- One water pass of an oil cooler: it lies in bearing oil and carries 5 m³/h of silty river water.
- Its axis follows a circle of 750 mm radius from 24.5° to 155.5°.
- At each end it enters a brazing socket, 35.15 mm bore and 18 mm deep. The socket's axis is tangent to the circle at that end, and its mouth lies 37 mm beyond the end of the arc.
- A second tube of smaller radius may enter the same fitting, parallel to this one.
- Five clamps, each 25 mm wide, grip it at 32° spacing with up to 2.7 kN, in round seats of 35.3 mm diameter.
- Working pressure 7 bar, test 10.5 bar; oil at 0 to 80 °C.
- Clear bore at least 25 mm; water no faster than 3 m/s; keep it light, as the cooler is lifted by hand hoist.
- 120 a year.

The sockets fix the outside at 35 mm, so the wall and the alloy are mine to choose. I take seamless 90/10 copper-nickel, which resists silty water and brazes well.

A 2 mm wall leaves a 31 mm bore, where 5 m³/h runs at 1.84 m/s. Hoop stress at test is 1.05 × 35 / 4 = 9 MPa, so pressure hardly matters. The wall is there for the clamps and for wear; a thicker one would add weight for little.

Three-roll bending makes the 750 mm radius without a special die. Each end runs on as a 55 mm straight, tangent to the arc: 37 mm to the socket's mouth and 18 mm inside it. A curved end would bow by 18² / (8 × 750) = 0.05 mm inside the socket, and so make the 0.075 mm braze gap uneven. The cut length is 1,825 mm, with square, deburred ends.

The model, in CadQuery:

```python
"""Arc 1."""

import math

import cadquery as cq

TUBE_D = 35
TUBE_WALL = 2
BORE = TUBE_D - 2 * TUBE_WALL
PITCH = 54  # between the radii of neighbouring tubes
ROW = {n: 750 - (n - 1) * PITCH for n in range(1, 6)}
ARC_END = 24.5  # degrees from the x axis
STRAIGHT = 55


def tube_path(row):
    """Centre line of a tube; the origin is the centre of its arc."""
    r = ROW[row]
    c, s = math.cos(math.radians(ARC_END)), math.sin(math.radians(ARC_END))
    x, y = r * c + STRAIGHT * s, r * s - STRAIGHT * c
    path = (
        cq.Workplane("XY")
        .moveTo(x, y)
        .lineTo(r * c, r * s)
        .threePointArc((0, r), (-r * c, r * s))
        .lineTo(-x, y)
    )
    return path, cq.Plane(origin=(x, y, 0), xDir=(0, 0, -1), normal=(-s, c, 0))


def make_tube(row):
    path, start = tube_path(row)
    return cq.Workplane(start).circle(TUBE_D / 2).circle(BORE / 2).sweep(path)


result = make_tube(1)
```
